- Intermediate gear in a toy-sized reducer: it halves the speed it receives and drives the next gear.
- Datum: its own axis, z = 0 at the gearbox's middle plane.
- It idles at about 920 rpm on a 2 mm steel pin.
- Driver: nylon, 15 teeth, module 0.5, 20°, profile shift +0.2, axis 11.25 mm away, teeth up to z = 1.3. Force at stall 1.1 N.
- Driven: nylon, 30 teeth, same module, shift -0.2, on that same parallel axis, teeth from z = 3.65 to 5.1. Force at stall 2.1 N.
- Face-gear teeth on the driver's axis sweep 8 mm radius up to z = -1.95.
- A 6.8 mm hub on that axis starts at z = 2.05.
- End stops on the pin: z = -1.25 and z = 5.65.
- Greased; 4,000 a year.

With module 0.5 and 11.25 mm between axes, each pair must total 45 teeth. That makes a 30-tooth wheel for the 15-tooth driver and a 15-tooth pinion for the 30-tooth gear. Their shifts, -0.2 and +0.2, cancel those of their mates and keep the centre distance.

Both mates are nylon, so this gear is acetal; the unlike pair wears less. It is moulded as one piece, which needs no joint between wheel and pinion.

The wheel lies between z = -1.1 and 1.0. It clears the face-gear teeth by 0.85 mm and the hub above by about 1 mm. The pinion runs on to z = 5.5, so it covers the driven teeth fully and leaves 0.15 mm play at each stop.

The pinion's teeth are 0.77 mm thick at the root. The full 2.1 N at one tip gives about 17 MPa, low for acetal. The bore is 2.15 mm for free running.

The model, in CadQuery:

```python
"""Second gear."""

from math import acos, cos, pi, radians, sin, tan
import cadquery as cq

PIN_RUN = 2.15
MODULE = 0.5
PRESSURE = radians(20)
BACKLASH = 0.12
SMALL_TEETH = 15
LARGE_TEETH = 30
SMALL_SHIFT = 0.2
SECOND_Z = (-1.1, 1.0, 5.5)  # back and face of the wheel, end of its pinion


def polar(r, angle):
    return r * cos(angle), r * sin(angle)


def turned(profile):
    """A solid of revolution about z from (r, z) corners."""
    return cq.Workplane("XZ").polyline(profile).close().revolve(360, (0, 0, 0), (0, 1, 0))


def teeth(start, module, count, shift, toward, gap=False):
    """An involute gear's outline at height start, with a tooth (or a gap) toward the angle given."""
    pitch = module * count / 2
    base, root, tip = pitch * cos(PRESSURE), pitch - module * (1.3 - shift), pitch + module * (1 + shift)
    middle_r = (2 * base + tip) / 3
    thin = BACKLASH / 2

    def involute(a):
        return tan(a) - a

    def half(r):
        return (
            (pi / 2 + 2 * shift * tan(PRESSURE) - thin / module) / count
            + involute(PRESSURE)
            - involute(acos(min(1, base / r)))
        )

    def point(r, side, k):
        return polar(r, radians(toward) + (k + 0.5 * gap) * 2 * pi / count + side * half(r))

    outline = cq.Workplane("XY", origin=(0, 0, start)).moveTo(*point(root, -1, 0))
    for k in range(count):
        outline = (
            outline.lineTo(*point(base, -1, k))
            .threePointArc(point(middle_r, -1, k), point(tip, -1, k))
            .lineTo(*point(tip, 1, k))
            .threePointArc(point(middle_r, 1, k), point(base, 1, k))
            .lineTo(*point(root, 1, k))
        )
        if k < count - 1:
            outline = outline.lineTo(*point(root, -1, k + 1))
    return outline.close()


def bore(d, start, end, lead=0.2):
    """A through hole with a lead-in at its start."""
    return turned([(0, start), (d / 2 + lead, start), (d / 2, start + lead), (d / 2, end), (0, end)])


back, face, end = SECOND_Z
wheel = teeth(back, MODULE, LARGE_TEETH, -SMALL_SHIFT, 90, gap=True).extrude(face - back)
pinion = teeth(face, MODULE, SMALL_TEETH, SMALL_SHIFT, 90).extrude(end - face)

result = wheel.union(pinion).cut(bore(PIN_RUN, back, end))
```
